Decorative pad for the left of a toy robot's belly, beside a round lamp boss.

Datum: the middle of the torso on the belly plate's face; u to the robot's left, v up, z forward, in mm.
- It lies in a recess 0.5 deep.
- The lamp boss is centred at (0, −10.6), radius 12.9.
- The plate's flat ends at about (30.6, −10), (27.7, −27) and (21.3, −38). The chest begins about 7 above the datum.
- Two windows, 4 wide and 2.1 high, are centred at (22.6, −1.45) and (15.6, −34.15). Their catches are 7 behind the recess's floor, on the upper side of the first and the lower side of the second.
- Nothing behind it needs service, so it should stay on for good.
- Yearly need: 60,000.

With nothing to reach behind the pad, I make its hooks permanent: the barbs are square and don't let go when the pad is pulled. One faces up and one down, so they brace against each other and centre the pad.

ABS suits both the hooks and a clean moulded surface. Each hook is 1.25 mm thick and bends about 0.5 mm over 7 mm on its way in, a strain of 1.5 × 1.25 × 0.5/7² = 2%.

The outline is a curved band of about 19 × 38 mm that follows the lamp boss and leaves nearly 5 mm between them. The pad is 2.2 mm thick with a bevelled edge, so it stands 1.7 mm out of its recess.

Three curved rails, 0.4 mm proud, run between two conical studs of 7.4 mm. All of the relief faces forward and comes straight out of the cavity. The hooks' barbs are undercut, so the core needs lifters there.

The model, in build123d:

```python
"""Left belly insert. Its z = 0 is the recess's floor, 0.5 behind the datum on the plate's face."""

import math
from functools import cache
from itertools import accumulate
from build123d import *

RIB_DRAFT = 0.6
HOOK_W, HOOK_T, HOOK_L, BARB, BARB_RAMP = 3.6, 1.25, 7, 0.65, 0.45  # the hooks of trim, each placed by (u, v, the way it faces)
BELLY_INSERT = [(17.8, 0.3), (22.5, 1.3), (27, 0.8), (28.3, -2.5), (28.2, -7), (26.5, -18), (23.2, -28), (19, -35.4), (14.2, -36.8), (10.3, -33.6), (9.2, -28.6), (13.8, -23), (17.2, -15), (17.5, -7.5), (16.2, -2.4)]
BELLY_STUDS = [(22.6, -5), (15.8, -29.8)]
BELLY_HOOKS = [(22.6, -0.6, 90), (15.6, -35, -90)]


def knots(points):
    return [0, *accumulate(math.dist(a, b) ** 0.75 for a, b in zip(points, [*points[1:], points[0]]))]


def slopes(points, spacing):
    """The tangents of the closed spline through points."""
    spline = Edge.make_spline([Vector(*p) for p in points], periodic=True, parameters=spacing).geom_adaptor()
    return [Vector(spline.DN(t, 1)) for t in spacing]


def loop(points, spacing):
    """The closed spline through points, in two edges."""
    ring, ways, middle = [Vector(*p) for p in (*points, points[0])], slopes(points, spacing), len(points) // 2
    return Wire([Edge.make_spline(ring[a:b + 1], [ways[a], ways[b]], parameters=spacing[a:b + 1], scale=False) for a, b in ((0, middle), (middle, len(points)))])


def inset(points, by):
    """The smooth outline through points, moved inward."""
    way = math.copysign(1, sum(a[0] * b[1] - b[0] * a[1] for a, b in zip(points, [*points[1:], points[0]])))
    return [(u - way * by * t.Y / t.length, v + way * by * t.X / t.length) for (u, v), t in zip(points, slopes(points, knots(points)))]


def tapered(points, *levels):
    """Straight flanks through the outline at each (z, inset)."""
    return Solid.make_loft([loop([(u, v, z) for u, v in inset(points, by)], knots(points)) for z, by in levels], ruled=True)


def rounded(corners):
    """A flat face through (u, v) or (u, v, radius) corners."""
    face = Face(Wire.make_polygon([c[:2] for c in corners]))
    for u, v, radius in (c for c in corners if len(c) > 2 and c[2]):
        face = face.fillet_2d(radius, [face.vertices().sort_by_distance((u, v, 0))[0]])
    return face


def turned(profile, at=(0, 0, 0), along=(0, 0, 1)):
    """A solid of revolution from (radius, height) corners."""
    return Plane(at, z_dir=along).location * Solid.revolve(Plane.XZ * rounded(profile), 360, Axis.Z)


def pin(at, d, z0, z1, draft=0.0):
    """Round, d across at z0; a positive draft narrows it toward z1."""
    return turned([(0, z0), (d / 2, z0), (d / 2 - math.tan(math.radians(draft)) * abs(z1 - z0), z1), (0, z1)], (*at, 0))


def slab(u0, u1, v0, v1, z0, z1, draft=0.0, radius=0.0):
    """A block with these sides at z0; a positive draft narrows it toward z1."""
    def frame(z, by):
        corners = [(u0 + by, v0 + by), (u1 - by, v0 + by), (u1 - by, v1 - by), (u0 + by, v1 - by)]
        return Pos(0, 0, z) * rounded([(*c, radius) if radius else c for c in corners]).outer_wire()
    (u0, u1), (v0, v1) = sorted((u0, u1)), sorted((v0, v1))
    if not draft:
        return Solid.extrude(Face(frame(z0, 0)), (0, 0, z1 - z0))
    return Solid.make_loft([frame(z0, 0), frame(z1, math.tan(math.radians(draft)) * abs(z1 - z0))], ruled=True)


def side_prism(corners, plane, start, end):
    """A profile drawn on plane, extruded between two offsets."""
    return Solid.extrude(plane.offset(start) * rounded(corners), plane.z_dir * (end - start))


def at_hooks(places, body, seat=0.0):
    return [Pos(u, v, seat) * Rot(0, 0, turn) * body for u, v, turn in places]


def hooks(places, root=0.5, prised=False):
    """They hang from z = 0. A barb is square, or on trim that is prised off to reach what it covers, ramped to let go."""
    (inner, outer), tip = (0, BARB_RAMP) if prised else (0.15, 0.15), -HOOK_L - 2.2
    arm = side_prism([(0, root), (0, -HOOK_L - inner), (BARB, -HOOK_L - outer), (BARB, -HOOK_L - BARB_RAMP - 0.3), (-0.1, tip), (0.2 - HOOK_T, tip), (-HOOK_T, root)], Plane.XZ, -HOOK_W, HOOK_W)
    return at_hooks(places, arm & slab(-3, 3, -HOOK_W / 2, HOOK_W / 2, root + 0.1, tip - 1, RIB_DRAFT))


@cache
def make_left_belly_insert():
    height = 2.2
    with BuildPart() as pad:
        add(tapered(BELLY_INSERT, (0, 0), (height - 0.8, 0.1), (height, 0.9)))
        with BuildSketch(Plane.XY.offset(height - 0.2)):
            for shift in (-1.9, 0, 1.9):
                with BuildLine() as rail:
                    ThreePointArc(*((u + shift, v - shift / 4) for u, v in (BELLY_STUDS[0], (21.3, -18), BELLY_STUDS[1])))
                SlotArc(rail.edges()[0], 1.1)
        extrude(amount=0.6)
        add([pin(at, 7.4, height - 0.2, height + 0.7, 20) for at in BELLY_STUDS])
        add(hooks(BELLY_HOOKS))
    return pad.part


result = make_left_belly_insert()
```
